In a press brake's levelling gear, forked links swing on pins at both ends. This part is the pin. Measure along its axis from the link's outer face.

- The link is 80 mm wide, with 35 mm bores through two cheeks and a 41.8 mm gap between them.
- In the gap sits an eye with a bronze bush, 35 mm bore and 40 mm long, which turns on the pin by up to about 12 degrees either way.
- A 6 mm keeper plate lies on the link's outer face. Its straight edge is 13 mm from the pin's axis, toward the link's middle. It must stop the pin from turning and from sliding out.
- The load is up to 10 kN, in either direction along the link.
- Grease is pressed in weekly through an M6 nipple and must reach the bush. Dust and scale are around.
- We fit 800 a year.

Wear decides here, since the load is small: 10,000 / (35 x 40) = 7 N/mm² on the bush and about 5 N/mm² in double shear. I turn the pin from 42CrMo4, harden it by induction and grind it to 34.95 mm, which leaves 0.05 mm of play for grease. A hard surface keeps embedded scale from scoring it.

It is 92 mm long: 80 mm in the link and 12 mm beyond its face. In that end a 7 mm slot, cut to a flat 13 mm from the axis, takes the 6 mm keeper. One slot so stops both turning and sliding.

A 5 mm grease hole runs from the M6 thread to the middle of the bush, where a 3 mm cross hole lets the grease out. The keeper holds this hole at right angles to the link, so it never opens into the loaded side of the bush. Both ends have 1.5 mm chamfers for fitting.

The model, in FreeCAD:

```python
"""Link pin. Origin on the link's face."""

import math
import FreeCAD as App
import Part
from FreeCAD import Vector

RUNNING_FIT = 0.05
LINK_W = 80
PIN_D = 35
PIN_HEAD = 12
PIN_FLAT = 13
PIN_KEEPER_T = 6
PIN_SLOT_ROOT = 0.5
CORE = {6: 5}  # tap drills
X = Vector(1, 0, 0)
Z = Vector(0, 0, 1)


def drill(point, way, d, depth):
    return Part.makeCylinder(d / 2, depth, point, way)


def gallery(mouth, way, d, depth, point=118):
    """A passage that ends in the drill's point."""
    tip = d / 2 / math.tan(math.radians(point / 2))
    bore = Part.makeCylinder(d / 2, depth, mouth, way)
    return bore.fuse(Part.makeCone(d / 2, 0, tip, mouth + way * depth, way))


pin = Part.makeCylinder((PIN_D - RUNNING_FIT) / 2, LINK_W + PIN_HEAD, Vector(0, 0, -LINK_W))
pin = pin.makeChamfer(1.5, [e for e in pin.Edges if isinstance(e.Curve, Part.Circle)])

slot = Part.makeBox(2 * PIN_D, PIN_D - PIN_FLAT, PIN_KEEPER_T + 2 * PIN_SLOT_ROOT,
                    Vector(-PIN_D, -PIN_D, -PIN_SLOT_ROOT))
roots = [e for e in slot.Edges
         if abs(e.CenterOfMass.x) < 1e-6 and abs(e.CenterOfMass.y + PIN_FLAT) < 1e-6]
pin = pin.cut(slot.makeFillet(PIN_SLOT_ROOT, roots))

head = Vector(0, 0, PIN_HEAD)
pin = pin.cut(gallery(head, -Z, CORE[6], PIN_HEAD + LINK_W / 2 + 2, 140))  # grease way
pin = pin.cut(drill(head, -Z, 6, 8))
pin = pin.cut(drill(Vector(0, 0, -LINK_W / 2), X, 3, PIN_D))

result = pin.removeSplitter()
Part.show(result)
```
